- This lid shuts a silicone gripper's air chamber and carries its metal mount.
- Datum: the chamber's flat rim, z = 0, radius 19.3 to 21 mm.
- Chamber mouth: 38 mm bore. Notches at 30, 150 and 270 degrees: to radius 19.7, 2.6 mm deep, 4.6 mm wide on top, 2.2 at the foot.
- Mount: head at z = +8.1, 14 mm shank down to -0.4. Two 16.4 mm collars: square backs 2.4 and 6.2 mm below the head, 0.6 mm land, 45 degree lead.
- Three keyways in the shank's end, 4 mm wide and 4 long, floor at radius 5.3, at 90, 210 and 330 degrees.
- The chamber's floor rises from -17.5 and must not cover the shank's end.
- Vacuum to 70 kPa; blow-off at 1 bar lifts the lid with 113 N and the mount with 21 N.
- Removable mount.
- Washdown, -10 to 80 °C. Yearly need: 10,000.

The lid has to seal on metal that comes out again, and on rubber that never does. Silicone does both: it stretches over the collars, and silicone adhesive joins it to the chamber.

The bore is 13 mm on the 14 mm shank. That stretches the bore by 0.5 mm a side, about 8 per cent. The 4.3 mm hub wall thins by 0.2 mm at most, as its outside is free to swell; the grip of the stretched rubber on the shank, above the keyways, makes the seal. Two grooves take the collars, and three keys sit in the keyways.

I expect the mount to swell the plug by 0.2 mm a side, so it is moulded 36.6 mm across to leave 0.5 mm for adhesive. Tapered lugs with chamfered feet centre it.

Coring out between hub and plug leaves the cone about 2.5 mm thick. Six stays, 2 mm wide, tie the two together. Their toes stand 3.2 mm below the shank's end and stop the rising floor there.

It is injection moulded, and stretches off the pin that forms the grooves.

The part in FreeCAD (millimetres):

```python
"""Cap. Heights are from the gripper's fingertips: the chamber's rim, the brief's z = 0, lies at z = 60.6 here."""

import FreeCAD as App
import Part
from FreeCAD import Vector
from math import radians, sin, tan

FINGERS, FIRST_FINGER = 3, 90
SECTOR = 360 / FINGERS
RIM = (21, 60.6)
MOUTH_R, DRAFT = 19, 0.5  # radius of the chamber's mouth; draft in degrees on the plug and the stays
CAP_TOP, COLLAR_TOP_R, COLLAR_FOOT = 68.7, 13.9, (14.3, 65.6)
SKIRT_LAND, CAP_ROUND = 0.8, 0.3
PLUG_BORE_R = 16.3
PLUG_LENGTH, BOND_LINE = 5, 0.5  # the plug drops into the mouth with room all round for the adhesive
SWELL = 0.2  # a side: plug and lugs grow by this once the fitting is in, and are moulded that much smaller
PLUG_LEAD, PLUG_LEAD_LENGTH = 0.7, 1.5  # guides the plug in, and holds a fillet of adhesive
LUG_R, LUG_LENGTH, LUG_WIDE, LUG_NARROW = 19.6, 2.5, 4.4, 2  # tapered lugs between the fingers centre and clock the plug
LUG_ROUND = 0.5
LUG_LEAD = 0.7  # at the foot of each lug, so that none lands on the rim while the plug is off centre
SQUEEZE = 0.5  # a side, on the shank of the fitting: the bore stretches by 8%, and its grip seals
BORE_LEAD = 0.7  # takes the end of the shank
HUB_R, RELIEF_TOP, RELIEF_EAVE, RELIEF_ROUND = 10.8, 65, 61.3, 0.8  # cored out to an even wall
STAYS, STAY_WIDTH = 6, 2  # they tie hub to plug
STAY_START, STAY_FOOT, STAY_ROUND = 7.5, 57, 1  # at full stroke the floor lands on their toes, short of the port
SHANK_D, RING_D, RING_LAND = 14, 16.4, 0.6  # shank with ring collars that hold in the cap
RINGS, FIRST_RING, RING_PITCH = 2, 2.4, 3.8
END_LEAD = 0.5  # the last ring's cone runs on below the hub, to an end as small as the bore
KEY_R, KEY_WIDTH, KEY_LENGTH = 5.3, 4, 4  # a keyway toward each finger in the end of the shank, below the seal
KEY_LEAD = 1.4  # on the keys in the bore of the cap
RING_LEAD = (RING_D - SHANK_D) / 2
HUB_LENGTH = FIRST_RING + (RINGS - 1) * RING_PITCH + RING_LAND + RING_LEAD
FIRST_LUG = FIRST_FINGER + SECTOR / 2


def profile(points, rounds):
    """A face in the XZ plane through (x, z) points; rounds gives the radius at each rounded corner."""
    corners = [Vector(x, 0, z) for x, z in points]
    bends = []
    for i, corner in enumerate(corners):
        radius = rounds.get(points[i], 0)
        if not radius:
            bends.append((corner, None, corner))
            continue
        back = (corners[i - 1] - corner).normalize()
        ahead = (corners[(i + 1) % len(corners)] - corner).normalize()
        half = back.getAngle(ahead) / 2
        reach = radius / tan(half)
        middle = corner + (back + ahead).normalize() * (radius / sin(half) - radius)
        bends.append((corner + back * reach, middle, corner + ahead * reach))
    edges = []
    for i, (start, middle, end) in enumerate(bends):
        edges.append(Part.LineSegment(bends[i - 1][2], start).toShape())
        if middle is not None:
            edges.append(Part.Arc(start, middle, end).toShape())
    return Part.Face(Part.Wire(edges))


def polar(shape, count, first):
    """Copies of the shape, evenly spaced about the Z axis from the first angle on."""
    return [shape.rotated(Vector(0, 0, 0), Vector(0, 0, 1), first + k * 360 / count) for k in range(count)]


def lug(reach, lead):
    """A lug of the plug that lies toward +x."""
    top, foot = RIM[1], RIM[1] - LUG_LENGTH
    wide, narrow = LUG_WIDE / 2, LUG_NARROW / 2
    feet = [(-narrow, foot), (narrow, foot)]
    face = profile(feet + [(wide, top), (-wide, top)], {p: LUG_ROUND for p in feet})
    face = face.rotated(Vector(0, 0, 0), Vector(0, 0, 1), 90).translated(Vector(reach, 0, 0))
    wedge = face.extrude(Vector(PLUG_BORE_R + 1 - reach, 0, 0))
    corner = profile([(reach - lead - 1, foot - 1), (reach + 1, foot - 1), (reach + 1, foot + lead + 1)], {})
    corner = corner.translated(Vector(0, -LUG_WIDE, 0)).extrude(Vector(0, 2 * LUG_WIDE, 0))
    return wedge.cut(corner)


def shank_outline():
    """The fitting's shank, as (radius, height) from the head down: each ring has a square back and a 45 degree lead-in."""
    neck, ring = SHANK_D / 2, RING_D / 2
    corners = [(neck, 0)]
    for back in (-FIRST_RING - k * RING_PITCH for k in range(RINGS)):
        corners += [(neck, back), (ring, back), (ring, back - RING_LAND), (neck, back - RING_LAND - RING_LEAD)]
    return corners


def make_cap():
    """The lid of the cavity, as moulded: its bore is tight on the shank, and its skirt and plug are the faces that are bonded."""
    hub_foot, plug_foot, plug_r = CAP_TOP - HUB_LENGTH, RIM[1] - PLUG_LENGTH, MOUTH_R - BOND_LINE - SWELL
    bore = [(r - SQUEEZE, CAP_TOP + z) for r, z in shank_outline()]
    bore_lead = [(bore[0][0] + BORE_LEAD, CAP_TOP), (bore[0][0], CAP_TOP - BORE_LEAD)]
    relief = [(HUB_R, hub_foot), (HUB_R, RELIEF_TOP), (PLUG_BORE_R, RELIEF_EAVE), (PLUG_BORE_R, plug_foot)]
    lap_foot = (plug_r - (PLUG_LENGTH - PLUG_LEAD_LENGTH) * tan(radians(DRAFT)), plug_foot + PLUG_LEAD_LENGTH)
    plug = [(plug_r - PLUG_LEAD, plug_foot), lap_foot, (plug_r, RIM[1])]
    skirt_edge, collar_top = (RIM[0], RIM[1] + SKIRT_LAND), (COLLAR_TOP_R, CAP_TOP)

    rounds = {p: CAP_ROUND for p in [skirt_edge, COLLAR_FOOT, collar_top, *bore[1:-1], plug[0]]}
    rounds.update({p: RELIEF_ROUND for p in relief[1:]})
    section = profile([*bore_lead, *bore[1:], *relief, *plug, RIM, skirt_edge, COLLAR_FOOT, collar_top], rounds)
    cap = section.revolve(Vector(0, 0, 0), Vector(0, 0, 1), 360)
    lugs = polar(lug(LUG_R - SWELL, LUG_LEAD), FINGERS, FIRST_LUG)

    # Keys in the foot of the bore, which sit in the keyways of the shank; their tops lead it in.
    half = KEY_WIDTH / 2
    key_start = KEY_R - SQUEEZE
    key_end = key_start + KEY_WIDTH + RING_LEAD
    a, b = Vector(key_start + half, -half, hub_foot), Vector(key_end - half, -half, hub_foot)
    c, d = Vector(key_end - half, half, hub_foot), Vector(key_start + half, half, hub_foot)
    slot = Part.Wire([
        Part.LineSegment(a, b).toShape(),
        Part.Arc(b, Vector(key_end, 0, hub_foot), c).toShape(),
        Part.LineSegment(c, d).toShape(),
        Part.Arc(d, Vector(key_start, 0, hub_foot), a).toShape(),
    ])
    key = Part.Face(slot).extrude(Vector(0, 0, KEY_LENGTH - END_LEAD))
    key_top = hub_foot + KEY_LENGTH - END_LEAD
    key = key.makeChamfer(KEY_LEAD, [e for e in key.Edges if abs(e.CenterOfMass.z - key_top) < 1e-4])
    keys = polar(key, FINGERS, FIRST_FINGER)

    # Radial stays across the relief; they stand proud of the hub.
    stay_end = PLUG_BORE_R + 1
    toe = (STAY_START + (hub_foot - STAY_FOOT) * tan(radians(DRAFT)), STAY_FOOT)
    side = profile([(STAY_START, hub_foot), toe, (stay_end, STAY_FOOT), (stay_end, RELIEF_EAVE + 1),
                    (HUB_R - 1, RELIEF_TOP + 1), (HUB_R - 1, hub_foot)], {toe: STAY_ROUND})
    stay = side.translated(Vector(0, -STAY_WIDTH / 2, 0)).extrude(Vector(0, STAY_WIDTH, 0))
    stays = polar(stay, STAYS, FIRST_FINGER)

    return cap.multiFuse(lugs + keys + stays).removeSplitter()


result = make_cap()
Part.show(result)
```
